Standing on the deck of a petrol lighter, this piece holds the wick and forms the seat on which a snuffer closes. A 2.5 mm braided cotton cord comes up a Ø2.6 passage that opens, at the deck, into a Ø3 recess 2.1 mm deep. The snuffer's mouth has a 45° inside bevel, Ø4.3 at 3.6 mm above the deck and Ø3.9 at 3.8 mm; it is pressed down with about 2 N and lifts away at 18 to 23° to the vertical. The cord must stay at its trimmed height while a flame burns just above, and 300 are wanted each year.

The flame rules out a glued or plastic tube, so it is turned from nickel silver and silver-soldered to the deck. A Ø2.9 spigot, 2 mm long, centres it in the recess with 0.05 mm of solder gap.

The bore is 2.25 mm, a quarter of a millimetre under the cord, so it grips the braid and holds the trimmed length.

The tube stands 4 mm high. Its Ø4.1 head carries a 0.3 mm bevel at 45°, which meets the snuffer's in a ring between Ø3.9 and Ø4.1. A bevel at 45° is flatter than the snuffer's path, so the two part without rubbing, which a close cylindrical fit would not allow. Below the 0.8 mm head the tube narrows to Ø3.6. The bevels are lapped together before plating.

The model, in CadQuery:

```python
"""Wick tube."""

import cadquery as cq

SOLDER_GAP = 0.05
TUBE_D, TUBE_HEIGHT, TUBE_HEAD, TUBE_HEAD_HEIGHT, TUBE_BEVEL = 3.6, 4, 4.1, 0.8, 0.3
TUBE_BORE = 2.25
TUBE_SEAT = 3
TUBE_SPIGOT = 2


def turned(*outline):
    """A round piece about z, from its half section as (diameter, z)."""
    return (
        cq.Workplane("XZ")
        .polyline([(d / 2, z) for d, z in outline])
        .close()
        .revolve(360, (0, 0), (0, 1))
    )


spigot, neck = TUBE_SEAT - 2 * SOLDER_GAP, TUBE_HEIGHT - TUBE_HEAD_HEIGHT

result = turned(
    (TUBE_BORE, -TUBE_SPIGOT),
    (spigot, -TUBE_SPIGOT),
    (spigot, 0),
    (TUBE_D, 0),
    (TUBE_D, neck),
    (TUBE_HEAD, neck),
    (TUBE_HEAD, TUBE_HEIGHT - TUBE_BEVEL),
    (TUBE_HEAD - 2 * TUBE_BEVEL, TUBE_HEIGHT),
    (TUBE_BORE, TUBE_HEIGHT),
)
```
